Under a robot joint's Ø160 drive board lies this piece, which carries the board and takes away 25 W from three spots of 34 × 16 mm. From its underside, z = 0, the board stands at z = 8 on four Ø4.2 standoffs on Ø146. Four M6 screws at 88 mm radius hold the piece: at 68° and 112° on aluminium lugs of the housing, which can take the heat, at 210° and 330° on posts. A cover is fixed to it by four M4 screws on Ø180; these and the standoffs start at 45°. The housing is bored Ø191. Cables come up at the edge at 90°, 180° and ±15°, and through a central rubber grip for a 24 mm hole with flats 21 mm apart. Plug pins project under the board. Yearly need: 120.

Heat has to spread sideways to two lugs, so I use 6.35 mm of 6061-T6. That also brings the top within 1.65 mm of the board, and soft 2 mm pads bridge the gap. Three pads at 5 W/mK give 0.00165 / (5 × 0.034 × 0.016) / 3 = 0.2 K/W. With spreading and lug contact I expect about 0.9 K/W, or 23 K at 25 W, still to be measured.

The outline is flat and full of openings, so it is laser cut: Ø190, four edge notches for the cables, the double-D hole that keeps the grip from turning, and windows under the plug pins so they can't short to the metal.

Holes are then drilled. The cover's M4 threads go straight into the plate, which has enough thickness for them.

The model, in build123d:

```python
"""Large drive plate. Takes the bridge's 25 W through three pads, and gives it to the housing's two bare lugs, on paste: 0.9 K/W in all. It carries board and cover, and touches nothing of the motor and encoder below it."""

import math
from types import SimpleNamespace
from build123d import *

GEAR_PILOT = 4
PLATE_T, SINK_T, STANDOFF, STANDOFF_D, BOARD_T = 4.76, 6.35, 8, 4.2, 1.6
SEAL_SHOULDER, BEARING_LIP, WAVE_RECESS = 3, 1.5, 2  # SEAL_SHOULDER: from the shaft seal to the front bearing
CARRIER_ENGAGED = 4.5
TRACK_GAP = 0.5
READ_GAP = 3
TUBE_BEARING_IN = 2.5
GRIP_WEB = 1.5
LEDGE_W = 26
SHELL_PAD = (9, 22, 1)
SHELL_GAP = 0.8
SINK_SCREW = (6, 16)
BOARD_SCREWS = 4
CAP_SCREWS = 4
CORNER_ANGLE = 45
CLEARANCE = {3: 3.4, 4: 4.5, 5: 5.5, 6: 6.6, 8: 9, 10: 11, 14: 15.5}


class Joint:
    """One size of joint. The places along its axis follow from the lengths of its parts."""

    def __init__(self, **sizes):
        self.__dict__.update(sizes)
        self.ring_end = self.gear_seat + self.ring
        self.boss_end = self.race_end + 4
        self.wall_z = self.gear_end + GEAR_PILOT
        self.seal_z = self.gear_end + 0.5
        self.seal_end = self.seal_z + self.shaft_seal[2]
        self.bearing_z = self.seal_end + SEAL_SHOULDER
        self.bearing_end = self.bearing_z + self.front_bearing[2]
        self.carrier_z = self.bearing_z - (self.carrier_screw[1] - CARRIER_ENGAGED)
        self.carrier_d, self.carrier_pcd = self.front_bearing[1] + 15, self.front_bearing[1] + 8
        self.winding_z = self.bearing_end + BEARING_LIP + 1
        self.stack_z = self.winding_z + self.end_turns
        self.winding_end = self.stack_z + self.stack + self.end_turns
        self.rear_z = self.winding_end + 1
        self.motor_end = self.rear_z + 2
        self.rear_end = self.rear_z + self.rear_t
        self.brake_end = self.rear_end + self.brake_t
        self.wave_end = self.gear_end - 1
        self.wave_z = self.wave_end - self.wave
        self.shaft_z, self.shaft_end = self.wave_end - WAVE_RECESS, self.brake_end + TRACK_GAP + self.track_h
        self.track_z = self.shaft_end + TRACK_GAP + self.track_h
        self.plate_z = self.track_z + READ_GAP
        self.spacer = round(self.plate_z - self.rear_end)
        self.tube_d, self.tube_end = self.tube_bearing[0], self.plate_z + TUBE_BEARING_IN
        self.tube_flat = self.tube_d / 2 + 0.2
        # With a heat sink of its own, the board stands on that, and not on the reader's plate.
        self.drive_z, self.plate_t, self.grip_web = (self.deck_z, PLATE_T, SINK_T) if self.sink_d else (self.plate_z, SINK_T, GRIP_WEB)
        self.drive_end, self.board_z = self.drive_z + SINK_T, self.drive_z + STANDOFF
        # Not used here: this plate lies on lugs and posts, and has no ledges.
        self.ledge_z = self.drive_z - SHELL_GAP if self.ear else self.drive_end + SHELL_GAP
        self.shoulder_bore = self.motor_d + 1


def polar(r, angle):
    return r * math.cos(math.radians(angle)), r * math.sin(math.radians(angle))


def plug_size(piece, size, wire_z, pins=0, pitch=0, drill=0, row=0, tabs=0):
    """A plug in its board socket: (width, length, height), the height of its wires, the pins that pass the board `row` behind its wire face,
    and the tabs that pass it so far ahead of the pins."""
    return SimpleNamespace(piece=piece, size=size, wire_z=wire_z, pins=pins, pitch=pitch, drill=drill, row=row, tabs=tabs)


def strand(d, colour, x, y=0):
    return SimpleNamespace(d=d, colour=colour, x=x, y=y)


def loose_strands(name, power_d, colours, xs, loop):
    """Two power wires and the bus in a row, with a stop wire on each side of the bus. `loop` is the outside of their clip."""
    power = [strand(power_d, colour, x) for colour, x in zip(colours, xs)]
    stops = [strand(STOP_D, colour, xs[2], side * STOP_ASIDE) for colour, side in (("yellow", 1), ("pink", -1))]
    return SimpleNamespace(name=name, strands=[*power, strand(BUS_D, "violet", xs[2]), *stops], bend=math.ceil(2 * BEND * power_d) / 2, loop=loop)


XT60, LCC60 = plug_size("Large harness plug", (16, 31, 8.5), 4.2, 2, 7.2, 2.7, 29, 6), plug_size("Large motor plug", (26, 33, 10), 5, 3, 8, 4, 30, 6)
CONTROL_PLUG = plug_size("Control plug", (12.5, 12, 6), 2.8, pitch=1.5)
BRAKE_PLUG, ENCODER_PLUG = plug_size("Brake plug", (8.3, 7, 4.3), 1.5, pitch=1.25), plug_size("Signal plug", (13.3, 7, 4.3), 1.5)
PIN_MARGIN = 4
BEND, BUS_D, STOP_D, STOP_ASIDE = 3.15, 2.2, 1.2, 2.5  # BEND: a cable's radius in diameters
HEAVY = loose_strands("Heavy", 4.2, ("black", "red"), (-4.6, 0.6, 5), 16)
LARGE_BOARD = SimpleNamespace(
    name="Large", d=160, hole=26, pcd=146, pad=(34, 16, 2), bridges=[(-45, 33, 0), (-28, 0, 270), (-45, -33, 180)], notches=[],
    plugs=dict(shaft=(XT60, -2, -31, 90), branch=(XT60, -6, 76, 90), motor=(LCC60, -79, 0, 180),
               shaft_control=(CONTROL_PLUG, 24, 0, 180), branch_control=(CONTROL_PLUG, 10.5, 77, 90)),
    lead_angle=15, signal_r=78, rise=dict(branch=89.5, branch_control=86, motor=92.5, signal=85.5), shaft_wires=HEAVY, branch_wires=HEAVY)
LARGE = Joint(
    name="Large", od=208, wall=8, length=250, branch_z=118, branch=120, blend=116, branch_rim=22,
    slant=25, slant_z=183, cap_top_d=203, cap_edge=32, cap_wall=3, inset_d=127, inset=5, inset_blend=4, cap_pcd=180, cap_screw=(4, 10),
    deck_z=218.5, lugs=[(68, 0), (112, 0), (210, 60), (330, 60)], lug_r=88, lug_m=SINK_SCREW[0], ledges=[], ear=False,
    sleeve_d=204, spigot_d=184, spigot=24, throat_d=156, seam_z=-9, seam_screw=(6, 20), seam_screws=24, dowel=(6, 16), dowel_r=85,
    lip_seal=(175, 195, 8), web_d=150, web_z=-19, output_d=124, output_pcd=84, output_screw=(14, 35),
    gear=50, ratio=160, gear_d=190, gear_body=157, gear_flange=39, gear_seat=58, gear_end=82, ring=30, race_end=35, rollers=(144, 29, 8.5),
    gear_pcd=174, gear_screw=(8, 55), gear_screws=14, spline_d=127, pilot_d=135, wave=18, wave_pcd=49, wave_screw=(5, 25),
    motor_d=158, stator_d=132, gap_d=84, rotor_bore=58, stack=40, end_turns=8, tie_pcd=146, tie_bolt=(6, 110), rear_t=13,
    shaft_seal=(58, 72, 7), front_bearing=(60, 78, 10), rear_bearing=(55, 72, 9), tube_bearing=(30, 37, 4), bearings=("6812", "6811", "6706"),
    shaft_bore=40, hub_d=54, hub_flats=50, tail_d=48, spring_gap=1.5, washer=(0.7, 6, 0.8), snap_groove=58.8, carrier_screw=(3, 12),
    tube_seal=(35, 42, 4), tube=(38.1, 5.56), ring_seat=32, grip=(24, 21), guard=(25, 28, 35), coil=(45, -39.5),
    brake_d=106, brake_t=24, brake_pcd=96, brake_screw=(4, 35), phase_wire=4.2, lead_r=58,
    track_d=80, output_track_d=56, track_h=5, set_screw=(3, 6),
    plate_screw=(4, 12), spacer_pcd=116, plate_d=128, plate_notches=[], board=LARGE_BOARD,
    sink_d=190, sink_notches=[(90, 82, 34), (180, 84, 32), (15, 81, 10), (-15, 81, 10)],
    motor_nm=9.5, motor_kt=0.21, brake_nm=10, tilt_nm=1700, rated=1090, peak=1530,
    grams=dict(outer=3700, inner=3100, flex=350, spline=1500, wave=1350, stator=2700, rotor=850, brake=1150, disc=150, front=105, rear=80, tube=8))


def chamfered(profile):
    """The corners of a turned section (diameter, z); a third number is a chamfer on that corner."""
    corners = []
    for before, (d, z, *chamfer_size), after in zip(profile[-1:] + profile[:-1], profile, profile[1:] + profile[:1]):
        for other in (before, after) if chamfer_size else ():
            step = chamfer_size[0] / math.hypot((other[0] - d) / 2, other[1] - z)
            corners.append((d + (other[0] - d) * step, z + (other[1] - z) * step))
        if not chamfer_size:
            corners.append((d, z))
    return corners


def turned(profile):
    with BuildPart() as body:
        with BuildSketch(Plane.XZ) as section:
            Polygon(*[(d / 2, z) for d, z in chamfered(profile)], align=None)
        revolve(section.sketch, Axis.Z)
    return body.part


def ring(bore, outside, z0, z1):
    return turned([(bore, z0), (outside, z0), (outside, z1), (bore, z1)])


def circle_of(pcd, count, z, start=0, up=True):
    """Places on a bolt circle. A place's +z points out of the hole, which is where a screw's head sits."""
    return [Pos(*polar(pcd / 2, start + 360 * k / count), z) * Rot(0 if up else 180, 0, 0) for k in range(count)]


def cut(tool, places=(Location(),)):
    add([place * tool for place in places], mode=Mode.SUBTRACT)


def through(d, depth):
    return ring(0, d, -depth - 0.5, 0.5)


def lug_places(j, posts=(False, True)):
    """The machined seats of the lugs without and with posts."""
    return [Rot(0, 0, angle) * Pos(j.lug_r, 0, j.deck_z - post) for angle, post in j.lugs if bool(post) in posts]


def cap_places(j, z):
    return circle_of(j.cap_pcd, CAP_SCREWS, z, CORNER_ANGLE)


def board_places(b, z):
    return circle_of(b.pcd, BOARD_SCREWS, z, CORNER_ANGLE)


def plug_places(b):
    """Each plug of a drive board, and the place of its wire face in the board's frame."""
    signal = {use: (plug, *polar(b.signal_r, side * b.lead_angle), side * b.lead_angle) for use, plug, side in (("brake", BRAKE_PLUG, -1), ("encoder", ENCODER_PLUG, 1))}
    return {use: (plug, Pos(x, y, BOARD_T) * Rot(0, 0, angle)) for use, (plug, x, y, angle) in {**b.plugs, **signal}.items()}


def pin_rows(b):
    """The sockets whose pins pass the board, and the middle of each row."""
    return {use: (plug, at * Pos(-plug.row, 0, -BOARD_T)) for use, (plug, at) in plug_places(b).items() if plug.pins}


def notched_disc(d, bore, notches=()):
    with BuildSketch(mode=Mode.PRIVATE) as disc:
        Circle(d / 2)
        if bore:
            Circle(bore / 2, mode=Mode.SUBTRACT)
        for angle, r, width in notches:
            with PolarLocations(r + d / 4, 1, angle):
                RectangleRounded(d / 2, width, 2, mode=Mode.SUBTRACT)
    return disc.sketch


def grip_hole(j, more=0):
    """Its two flats keep the cable grip from turning."""
    d, flats = (size + more for size in j.grip)
    with BuildSketch(mode=Mode.PRIVATE) as hole:
        Circle(d / 2)
        Rectangle(2 * d, flats, mode=Mode.INTERSECT)
    return hole.sketch


def drive_outline(j, d, notches):
    """A plate under a drive board, with windows for the sockets' pins; a window that would leave a thin rim runs out."""
    with BuildSketch(mode=Mode.PRIVATE) as outline:
        add(notched_disc(d, 0, notches))
        add(grip_hole(j), mode=Mode.SUBTRACT)
        for plug, at in pin_rows(j.board).values():
            behind = PIN_MARGIN if at.position.length + PIN_MARGIN + SINK_T < d / 2 or not plug.tabs else d / 4
            with Locations(at * Pos(plug.tabs + PIN_MARGIN, 0)):
                RectangleRounded(behind + plug.tabs + PIN_MARGIN, plug.size[0] + PIN_MARGIN, 2, align=(Align.MAX, Align.CENTER), mode=Mode.SUBTRACT)
        if j.ear:
            with PolarLocations(j.ledge_r + SHELL_PAD[0] + 0.5, 1, j.ledges[0]):
                RectangleRounded(2 * SHELL_PAD[0], LEDGE_W, 2, align=(Align.MAX, Align.CENTER))
    return outline.sketch


def sink_places(j, z):
    return [Pos(at.position.X, at.position.Y, z) for at in lug_places(j)]


def sink_blank(j):
    with BuildPart() as part:
        extrude(drive_outline(j, j.sink_d, j.sink_notches), SINK_T)
    return part.part


j = LARGE

with BuildPart() as part:
    add(sink_blank(j))
    cut(through(CLEARANCE[j.lug_m], SINK_T), sink_places(j, SINK_T))
    cut(through(STANDOFF_D, SINK_T), board_places(j.board, SINK_T))
    cut(through(j.cap_screw[0], SINK_T), cap_places(j, SINK_T))

result = part.part
```
